Please design the door to the vision computer in the taping machine's front, 60 a year. The hinge axis at mid-height is the datum.

- The cabinet's face lies 10 mm in front of the axis. The opening starts 12 mm to the left, is 642 high, and ends at a recess wall 208 to the right.
- Fixed 6 mm hinge pins point at the door from above and below. They stand in lugs 641.7 apart, with a 1.6 mm washer on each.
- A stop strip lies 8 mm behind the axis, from 188 to 208.
- The lock's body is 24 x 116, centred 138 right and 24 down. Its cam turns 11.6 mm behind the axis.
- A steel block of 40 x 92 x 10 for the safety magnet goes against the inner face, near the top.
- An M6 x 16 weld stud for the door's earth strap stands on the inner face, 60 right and 236 down.

Lock and magnet weigh 0.6 kg. The door opens 100° by hand.

This door has to be flat, light and deep enough to reach its stop. I fold it from one 1.5 mm DC01 sheet as a pan of 217 x 638 x 18. That leaves 2 mm at the hinge side, top and bottom, and 1 mm at the recess.

The 18 mm rim stiffens the sheet, and its back edge lands on the stop. The lock's cam turns 3.6 mm behind the rim, so it swings past freely.

The hinge pins run in 6.4 mm holes in the upper and lower rims, with 4.8 mm of metal behind them. Bare sheet is enough as a bearing: with lock and magnet the door weighs about 2.5 kg, and its sideways pull is 25 N x 110 mm / 638 mm = 4 N a pin.

The rims stop 2 mm short of each other at the corners, so they fold without colliding. The lock's cut-out is 0.2 mm larger all round than its body. Powder coat follows once the magnet's block and the earth stud are welded in. The stud is masked, because its thread and contact shoulder must stay bare to earth the door.

The part in FreeCAD (millimetres):

```python
"""Front door."""

import FreeCAD as App
import Part
from FreeCAD import Vector

UP = Vector(0, 0, 1)
BACK = Vector(0, 1, 0)
RIGHT = Vector(1, 0, 0)


def span(width, middle=0):
    return middle - width / 2, middle + width / 2


SHEET = 1.5
HINGE_PIN = 6
DOOR_H = 638
DOOR_T = 18
DOOR_PIVOT = 10
FRONT_DOOR_W = 217
LOCK_EDGE = 69
LOCK_DROP = 24
LOCK_CUT = (24, 116)


def block(xs, ys, zs, r, along):
    """A block between three pairs of faces; r rounds the edges that run along one axis and touch the -y face."""
    box = Part.makeBox(xs[1] - xs[0], ys[1] - ys[0], zs[1] - zs[0], Vector(xs[0], ys[0], zs[0]))
    edges = [
        e for e in box.Edges
        if abs((e.Vertexes[1].Point - e.Vertexes[0].Point).dot(along)) > 0.01
        and e.BoundBox.YMin < ys[0] + 0.01
    ]
    return box.makeFillet(r, edges)


def folded(xs, ys, zs, t, along):
    """Sheet bent into a channel that runs along one axis and opens toward +y; the inside radius is one thickness."""
    outer = block(xs, ys, zs, 2 * t, along)
    if along == UP:
        xs = (xs[0] + t, xs[1] - t)
    else:
        zs = (zs[0] + t, zs[1] - t)
    return outer.cut(block(xs, (ys[0] + t, ys[1]), zs, t, along))


def make_door(width, lock_drop):
    """A folded pan about its hinge line, its face toward -y."""
    x0, x1 = -DOOR_PIVOT, width - DOOR_PIVOT
    face, back = -DOOR_PIVOT, DOOR_T - DOOR_PIVOT
    top, gap = DOOR_H / 2, 2 * SHEET + 0.5

    sides = folded((x0, x1), (face, back), span(DOOR_H - 2 * gap), SHEET, UP)
    ends = folded((x0 + gap, x1 - gap), (face, back), (-top, top), SHEET, RIGHT)
    door = sides.fuse(ends).removeSplitter()

    pin = Part.makeCylinder((HINGE_PIN + 0.4) / 2, DOOR_H, Vector(0, 0, -top))
    lock = block(span(LOCK_CUT[0] + 0.4, x1 - LOCK_EDGE), (face, 0), span(LOCK_CUT[1] + 0.4, -lock_drop), 8, BACK)
    return door.cut(pin).cut(lock)


result = make_door(FRONT_DOOR_W, LOCK_DROP)
Part.show(result)
```
